In a lifting arm's elbow, this piece joins the frame's lower link to an upright pin that turns with the frame, and serves as the lower half of a friction brake. Measured up from its underside: the 40 mm square link is welded on at 36 mm and pushes sideways with 16.7 kN; the pin, 41.96 mm across, comes down to 8 mm and continues as an M20 thread; and at 80 mm a flat lining, 64 mm outside and 45 inside, must be pressed upward inside a recess 65 mm wide, of which 4 mm of depth is left below the lining. Disc springs 40 mm across push on the underside with 1.5 kN, up to 6.5 kN when tightened, and the piece must follow 2 mm of lining wear. The link's far end is clamped by a bolt in an upright slot, and can rise 1.6 mm while that bolt is loose; 300 a year.

One cup can do all three jobs: slide on the pin, press the lining and take the springs. It is turned from S355 bar, which welds readily to the link.

The body is 50 mm across and bored 42, so it slides on the pin over 72 mm. The link's push is then spread at 16.7 kN / (42 × 72) = 5.5 MPa on average. It acts 8 mm below the middle of that length, so the lower end bears 5.5 × (1 + 6 × 8 / 72) = 9.2 MPa, still little for steel that does not turn on the pin. The bore is finished after welding, because the heat would pull it out of round.

The top 4 mm widens to a 64 mm disc. It covers the whole lining and keeps 0.5 mm of clearance all round in the recess. Below, a 6 mm floor with a 21 mm hole passes the thread. The springs' rim stands almost under the wall, so even 6.5 kN shears the floor with only 8 MPa. The pin's shoulder stands 2 mm above the floor, which is the travel for wear. The link's far end stops the piece 0.4 mm too early, though: the slot there must be made 1 mm longer, half of it at each end, before the link is made. The bolt there clamps the link, so it must be loosened each time the springs are tightened after wear, and made fast again afterwards.

The model, in CadQuery:

```python
"""Link boss. A cup: its rim is the lower brake disc, and the disc springs press on its floor."""

import cadquery as cq

LEAD_IN = 0.8
BREAK = 0.3
ELBOW_BEARING_BORE = 42
BRAKE_D = 64
BRAKE_DISC_T = 4
BOSS_D = 50
BOSS_L = 80
BOSS_FLOOR = 6
BOSS_HOLE = 21

piece = (
    cq.Workplane("XY")
    .circle(BOSS_D / 2)
    .extrude(BOSS_L - BRAKE_DISC_T)
    .faces(">Z")
    .workplane()
    .circle(BRAKE_D / 2)
    .extrude(BRAKE_DISC_T)
    .faces(">Z")
    .workplane()
    .cboreHole(BOSS_HOLE, ELBOW_BEARING_BORE, BOSS_L - BOSS_FLOOR)
)
piece = piece.faces("<Z").edges(cq.selectors.RadiusNthSelector(-1)).chamfer(LEAD_IN)
piece = piece.faces(">Z").edges(cq.selectors.RadiusNthSelector(0)).chamfer(LEAD_IN)
piece = piece.edges(cq.selectors.RadiusNthSelector(-1)).chamfer(BREAK)

result = piece
```
